Two 6.35 mm aluminium plates turn together 38.1 mm apart, and three of these parts, 30 a year, must locate them and stop them from shifting against each other, with about 1.8 kN of shear at each of two points per part. Measured from the turning axis, guide wheels reach out to 187 mm and an air cylinder comes in to 215 mm at the part's middle, with more room toward the ends. A steel ring, 6.35 mm thick and 196.8 mm in outer radius, must be guided as it turns with its middle 8.5 mm above mid-gap, and one rest pad hangs below on an M6 screw at 220 mm radius, 28.8 degrees from the part's middle. The ring's three lugs, 20 mm wide and out to 215 mm radius, swing between the parts; a lug's middle comes to 42.2 degrees from a part's middle.

The space is a narrow arc in the middle and opens at the ends, so the part is a curved bar with a broad foot at each end. The bar is 11 mm thick, from 193 to 204 mm radius; the feet reach 227 mm.

Shear goes through a 6 mm spring pin at each end, which passes through both plates. Screws in clearance holes would slip first. At 1.8 kN a pin bears on the 6.35 mm plate with 47 MPa. M5 threads, one from above and one from below, only hold the stack closed.

A groove of 197 mm radius and 6.8 mm width guides the ring with 0.2 mm of radial play. It is milled from 6061-T6 flat bar, groove and pin holes in one set-up so that they agree, then hard anodised because the ring slides in it.

The part in build123d (millimetres):

```python
"""Rotor rib. Takes the shear that the grip puts between the rotor plates, and guides the link ring."""

import functools
import math
from build123d import *

IN = 25.4
PITCH = {3: 0.5, 4: 0.7, 5: 0.8, 6: 1, 8: 1.25, 10: 1.5, 12: 1.75}
DOWEL_D = 6
THIN_PLATE = 6.35
REST_R = 220
ROTOR_GAP = 1.5 * IN
LOBES, ROLL_AT = 3, -31.3
ROLL_RANGE = (-83, 8)  # degrees that the plates turn; the rest pads end it, which sets their place
BAY_ANGLE = 40
RIB_PIN_R, RIB_PIN_ANGLE, RIB_SCREW_R, RIB_SCREW_ANGLE = 203, 35.7, 219, 30.4  # angles from the part's middle
RIB_R, RIB_END_R, RIB_END_ANGLES, RIB_FILLETS = (193, 204), 227, (26.5, 37.6), (3, 7, 10)
ROTOR_TAP = 13
PAD_TAP = 12
ARM_H = 1.25 * IN
LINK_RECESS = 4.2
GROOVE_R, GROOVE_W = 197, 6.8  # in the ribs, which guide the ring
LINK_Z = ARM_H / 2 - LINK_RECESS  # the ring's top, above mid-gap


def polar(radius, angle, about=(0, 0)):
    return about[0] + radius * math.cos(math.radians(angle)), about[1] + radius * math.sin(math.radians(angle))


def turned(point, angle):
    return polar(math.hypot(*point), math.degrees(math.atan2(point[1], point[0])) + angle)


def bearing_of(point, seen_from=(0, 0)):
    return math.degrees(math.atan2(point[1] - seen_from[1], point[0] - seen_from[0]))


NECK_ANGLE = (360 / LOBES - (ROLL_RANGE[1] - ROLL_RANGE[0])) / 2
REST_XY = polar(REST_R, NECK_ANGLE - 180 - ROLL_AT - ROLL_RANGE[0])
RIB_TURN = BAY_ANGLE - 360 / LOBES
RIB_PINS = [polar(RIB_PIN_R, side * RIB_PIN_ANGLE) for side in (-1, 1)]
RIB_SCREWS = {way: polar(RIB_SCREW_R, way * RIB_SCREW_ANGLE) for way in (1, -1)}
RIB_PAD_XY = turned(REST_XY, -RIB_TURN)


def drill_depth(size, depth):
    return depth + 3 * PITCH[size]


@functools.cache
def blind_hole(diameter, depth, thread=0, thread_depth=0):
    """A drilled hole with its point, along -z, tapped if a thread is given."""
    point = diameter / 2 / math.tan(math.radians(59))
    mouth = [(thread / 2, 0), (thread / 2, -thread_depth), (diameter / 2, -thread_depth)] if thread else [(diameter / 2, 0)]
    with BuildPart() as hole:
        with BuildSketch(Plane.XZ):
            Polygon((0, 0), (0, -depth - point), (diameter / 2, -depth), *mouth[::-1], align=None)
        revolve(axis=Axis.Z)
    return hole.part


def tapped_hole(size, depth):
    return blind_hole(round(size - PITCH[size], 1), drill_depth(size, depth), size, depth)


def facing(z, way):
    """A plane at height z that looks up (1) or down (-1) and keeps x."""
    return Plane((0, 0, z), x_dir=(1, 0, 0), z_dir=(0, 0, way))


def sector(radii, angles, about=(0, 0)):
    with BuildSketch() as outline:
        with BuildLine():
            inner, outer = (CenterArc(about, r, angles[0], angles[1] - angles[0]) for r in radii)
            Line(inner @ 0, outer @ 0)
            Line(inner @ 1, outer @ 1)
        make_face()
    return outline.sketch


def at_radius(outline, radius):
    return [v for v in outline.vertices() if abs(math.hypot(v.X, v.Y) - radius) < 0.01]


@functools.cache
def rib_outline():
    start, end = RIB_END_ANGLES
    with BuildSketch() as outline:
        add(sector(RIB_R, (-start, start)))
        for angles in ((start, end), (-end, -start)):
            add(sector((RIB_R[0], RIB_END_R), angles))
        fillet([v for v in at_radius(outline, RIB_R[0]) if abs(bearing_of((v.X, v.Y))) > start + 1], RIB_FILLETS[0])
        fillet(at_radius(outline, RIB_END_R), RIB_FILLETS[1])
        fillet(at_radius(outline, RIB_R[1]), RIB_FILLETS[2])
    return outline.sketch


GROOVE_Z = LINK_Z - THIN_PLATE / 2

with BuildPart() as rib:
    extrude(rib_outline(), ROTOR_GAP / 2, both=True)
    with Locations((0, 0, GROOVE_Z)):
        Cylinder(GROOVE_R, GROOVE_W, mode=Mode.SUBTRACT)
    with Locations(*RIB_PINS):
        Hole(DOWEL_D / 2)
    for way, point in RIB_SCREWS.items():
        with Locations(Pos(*point) * facing(way * ROTOR_GAP / 2, way).location):
            add(tapped_hole(5, ROTOR_TAP), mode=Mode.SUBTRACT)
    with Locations(Pos(*RIB_PAD_XY) * facing(-ROTOR_GAP / 2, -1).location):
        add(tapped_hole(6, PAD_TAP), mode=Mode.SUBTRACT)

result = rib.part
```
